Two parallel steel tubes form the rigid part of a tool-support arm. Each needs a member inside it that clamps the end fittings onto the tube's faced ends.

The tube is 22 mm outside, 18 mm inside and 284 mm long. Take one tube end as datum: the fittings' flat floors bear on the tube at 0 and 284 mm. An M8 countersunk screw comes through each floor on the axis and reaches 22.5 mm into the tube.

The clamp should hold 12 kN, because the arm at full reach pulls one of the tubes with 3.4 kN and the joint must never open. Twist is taken elsewhere. The workshop runs from 5 to 40 °C. Quantity: 240 a year, two per arm.

The bar only pulls, so its stretch matters more than its stiffness. In 6061-T6 at 16 mm diameter, 12 kN stretches it by 12,000 x 283.5 / (201 x 70,000) = 0.24 mm. Steel would stretch a third as much and lose more of its clamp if the joint settles. Aluminium grows more than the steel tube when warm; 20 degrees of change shifts the clamp by about a sixth, which still leaves some 10 kN against 3.4.

The stress is 60 MPa in the full section and about 80 where the bar is tapped.

It is drawn bar, used at its stock diameter with 1 mm of air round it. A lathe faces and taps both ends. The length is 283.5 mm, 0.25 mm short at each end, so the floors land on the tube and never on the bar. The threads are 28 mm deep. The screws use 22 mm of that, nearly three diameters, as aluminium threads want, and cannot bottom.

The part in CadQuery (millimetres):

```python
"""Tie bar, along z. z = 0 is the bar's own end, 0.25 inside the tube end that serves as datum."""

import cadquery as cq

EXTENSION_L = 324
YOKE_BORE_X = 20
TIE_D = 16
TIE_SHORT = 0.25
TIE_TAP = 28
EXT_TUBE_L = EXTENSION_L - 2 * YOKE_BORE_X
TIE_L = EXT_TUBE_L - 2 * TIE_SHORT

result = (
    cq.Workplane("XY")
    .circle(TIE_D / 2)
    .extrude(TIE_L)
    .faces(">Z")
    .workplane()
    .hole(8, TIE_TAP)
    .faces("<Z")
    .workplane()
    .hole(8, TIE_TAP)
)
```
